The supply socket of a small robot arm hangs inside its hollow foot, and needs something to hang from. The foot has a downward-facing ledge, 72 mm inside and 88 mm outside, with four M3 threads, 7 mm deep, on an 80 mm circle at 0, 90, 180 and 270°. The socket sits on the foot's axis: an M16 thread 10 mm long, a 20 mm flange below, and a 3 mm high nut above, 19 mm across flats. An M3 earth stud with a ring terminal must stand near it, inside the ledge. Pushing or pulling the plug loads the socket with up to 100 N along the axis. The space is dry but open to the counter below; 3,000 are needed a year.

This is a flat job: carry 100 N across an opening and conduct to the earth stud. I laser-cut a disc from 2 mm aluminium 5052-H32, with no bends and no tooling.

It is 87 mm across, which leaves 0.5 mm all round in the 88 mm recess. The centre hole is 16.2 mm for the M16 thread, and four 3.4 mm holes match the ledge's threads. The fifth 3.4 mm hole, for earth, lies 24 mm from the centre. That clears the nut's corners at 11 mm and the ledge's edge at 36 mm, so there is room for the terminal and a spanner.

Taken as a solid disc held on its screw circle, 100 N at the flange gives 3 × 100 / (2π × 2²) × (1.3 ln(40/10) + 1) = 33 MPa. Even if the hole doubles that, it is well under the sheet's yield of about 190 MPa.

The model, in build123d:

```python
"""Socket plate."""

from math import cos, radians, sin
from build123d import *

CLEAR = {2: 2.4, 3: 3.4, 4: 4.5, 5: 5.5, 6: 6.6}


def polar(r, angle):
    return r * cos(radians(angle)), r * sin(radians(angle))


def circle_of(r, count, start=0):
    return [polar(r, start + k * 360 / count) for k in range(count)]


FOOT_RECESS_R = 44
FOOT_SCREWS, SOCKET_PLATE_T = circle_of(40, 4), 2
BASE_SOCKET_D, EARTH_AT = 16, (0, 24)


def half_section(points, plane=Plane.XZ):
    """A sketch through (r, z) corners; a third number rounds that corner."""
    corners = [p for k, p in enumerate(points) if p[:2] != points[k - 1][:2]]
    with BuildSketch(plane) as sketch:
        with BuildLine():
            Polyline([p[:2] for p in corners], close=True)
        make_face()
        for r, z, radius in (p for p in corners if len(p) == 3):
            fillet(sketch.vertices().sort_by_distance((r, z, 0))[0], radius)
    return sketch.sketch


def ring_section(inner_r, outer_r, z0, z1):
    return half_section([(inner_r, z0), (outer_r, z0), (outer_r, z1), (inner_r, z1)])


def circles(places, d, z):
    with BuildSketch(Plane.XY.offset(z)) as sketch:
        with Locations(*places):
            Circle(d / 2)
    return sketch.sketch


def drill(places, d, z, depth):
    """Holes from the height z, upward if the depth is positive."""
    extrude(circles(places, d, z), depth, mode=Mode.SUBTRACT)


with BuildPart() as plate:
    revolve(ring_section(BASE_SOCKET_D / 2 + 0.1, FOOT_RECESS_R - 0.5, 0, SOCKET_PLATE_T), Axis.Z)
    drill([*FOOT_SCREWS, EARTH_AT], CLEAR[3], 0, SOCKET_PLATE_T)

result = plate.part
```
